- Three planets round one pinion each drive a crankshaft; the reduction here is 4.25.
- Pinion: 16 teeth, module 1, 20°, shift +0.5, at 42 mm centre distance. It slides in axially from the motor side, unseen.
- Neighbouring planets: 72.7 mm between centres. Each turns in a pocket of 71 mm.
- Crank: external spline, 14 teeth, module 1, 25°, shift 0.5, 14.9 mm across, teeth 0.01 mm thin, with a tooth in line with each eccentric. Each gear is picked to its crank for a push fit. Two 1 mm circlips hold the hub, their inner faces 6 mm apart; the outer clip may not stand more than 0.5 mm proud of the gear.
- All cranks must point the same way when the gears mesh, and the fitter must be able to see it.
- Load: 150 N at the teeth, 5 N m in the spline, at 600 rpm in grease; five times that momentarily.
- 9,000 gears a year.

A reduction of 4.25 from 16 teeth gives 68. The pinion's +0.5 shift is answered with −0.5 here, so the centre distance stays 42 mm and the tips measure 69 mm. That clears the pocket by 1 mm and the next planet by 3.7.

The blank is forged in 16MnCr5, turned, broached and hobbed, then carburised for the teeth. The rim is 7 mm wide. At the hub a 1 mm recess brings the thickness to 6 mm and sinks the outer circlip flush.

The gear teeth are hobbed in phase with the spline. Since 68 + 16 divides by three, one part fits all three cranks. A small dimple over a tooth space of the spline shows the fitter which way it points.

The teeth are chamfered by 0.5 mm on the motor side, where the pinion enters. Two 4 mm holes go through the web.

CAD program (FreeCAD, mm):

```python
"""Planet gear."""

import math
import FreeCAD as App
import Part
from FreeCAD import Vector

LEAD_IN, EDGE_BREAK = 0.5, 0.3  # chamfers on the teeth and the bore; on holes
MODULE, PRESSURE_ANGLE = 1, 20
BACKLASH = 0.03  # off each wheel's teeth
PLANET_TEETH, PLANET_SHIFT = 68, -0.5
PLANET_D = MODULE * (PLANET_TEETH + 2 + 2 * PLANET_SHIFT)
PLANET_W = 7
HUB_RECESS = 1
HUB_RECESS_D = 31.5
PLANET_HOLE_RADIUS, PLANET_HOLE_D = 24, 4
DIMPLE_RADIUS, DIMPLE_D = 12, 1.4
SPLINE_TEETH = 14
SPLINE_ANGLE = 25
SPLINE_SHIFT = 0.5
SPLINE_MINOR_D = 13.2
SPLINE_MAJOR_D = 15.2
UP = Vector(0, 0, 1)


def polar(radius, angle):
    return Vector(radius * math.cos(math.radians(angle)), radius * math.sin(math.radians(angle)), 0)


PLANET_HOLE_SPOTS = [polar(PLANET_HOLE_RADIUS, angle) for angle in (0, 180)]


def root_d(teeth, shift):
    return MODULE * (teeth - 2.5 + 2 * shift)


def tooth_half_angle(radius, teeth, shift, pressure_angle, thinner):
    """Degrees from an involute tooth's middle to its flank, at that radius."""
    alpha = math.radians(pressure_angle)
    there = math.acos(min(1, MODULE * teeth / 2 * math.cos(alpha) / radius))
    thickness = MODULE * (math.pi / 2 + 2 * shift * math.tan(alpha)) - thinner
    return math.degrees(thickness / (MODULE * teeth) + math.tan(alpha) - alpha - math.tan(there) + there)


def toothed(teeth, shift, pressure_angle, thinner, inner_d, outer_d):
    """The face inside an involute outline between two diameters, with a tooth on +y."""
    radii = (inner_d / 2, (inner_d + outer_d) / 4, outer_d / 2)
    flank = [(r, tooth_half_angle(r, teeth, shift, pressure_angle, thinner)) for r in radii]
    edges = []
    for k in range(teeth):
        middle = 90 + k * 360 / teeth
        rising = [polar(r, middle - half) for r, half in flank]
        falling = [polar(r, middle + half) for r, half in reversed(flank)]
        root = polar(inner_d / 2, middle + 180 / teeth)
        next_tooth = polar(inner_d / 2, middle + 360 / teeth - flank[0][1])
        edges += [
            Part.Arc(*rising).toShape(),
            Part.Arc(rising[-1], polar(outer_d / 2, middle), falling[0]).toShape(),
            Part.Arc(*falling).toShape(),
            Part.Arc(falling[-1], root, next_tooth).toShape(),
        ]
    return Part.Face(Part.Wire(edges))


planet = toothed(
    PLANET_TEETH, PLANET_SHIFT, PRESSURE_ANGLE, BACKLASH, root_d(PLANET_TEETH, PLANET_SHIFT), PLANET_D
).extrude(UP * PLANET_W)
spline = toothed(SPLINE_TEETH, SPLINE_SHIFT, SPLINE_ANGLE, 0, SPLINE_MINOR_D, SPLINE_MAJOR_D).extrude(UP * PLANET_W)
planet = planet.cut(spline)
for spot in PLANET_HOLE_SPOTS:
    planet = planet.cut(Part.makeCylinder(PLANET_HOLE_D / 2, PLANET_W, spot))

# where the pinion slides in; both cones are turned to keep their seams in tooth spaces
lead_in = Part.makeCone(PLANET_D / 2 - LEAD_IN, PLANET_D / 2 - LEAD_IN + PLANET_W, PLANET_W)
planet = planet.common(lead_in.rotated(Vector(), UP, 180 / PLANET_TEETH))
bore_lead_in = Part.makeCone(SPLINE_MINOR_D / 2 + LEAD_IN, SPLINE_MINOR_D / 2 - LEAD_IN, 2 * LEAD_IN)
planet = planet.cut(bore_lead_in.rotated(Vector(), UP, 180 / SPLINE_TEETH))

for spot in PLANET_HOLE_SPOTS:
    planet = planet.cut(
        Part.makeCone(PLANET_HOLE_D / 2, PLANET_HOLE_D / 2 + EDGE_BREAK, EDGE_BREAK, spot + UP * (PLANET_W - EDGE_BREAK))
    )
planet = planet.cut(
    Part.makeCone(HUB_RECESS_D / 2 - HUB_RECESS, HUB_RECESS_D / 2, HUB_RECESS, Vector(0, 0, PLANET_W - HUB_RECESS))
)
# timing dimple, over a tooth space of the spline
planet = planet.cut(
    Part.makeCone(0, DIMPLE_D / 2, DIMPLE_D / 2, Vector(0, DIMPLE_RADIUS, PLANET_W - HUB_RECESS - DIMPLE_D / 2))
)

result = planet
Part.show(result)
```
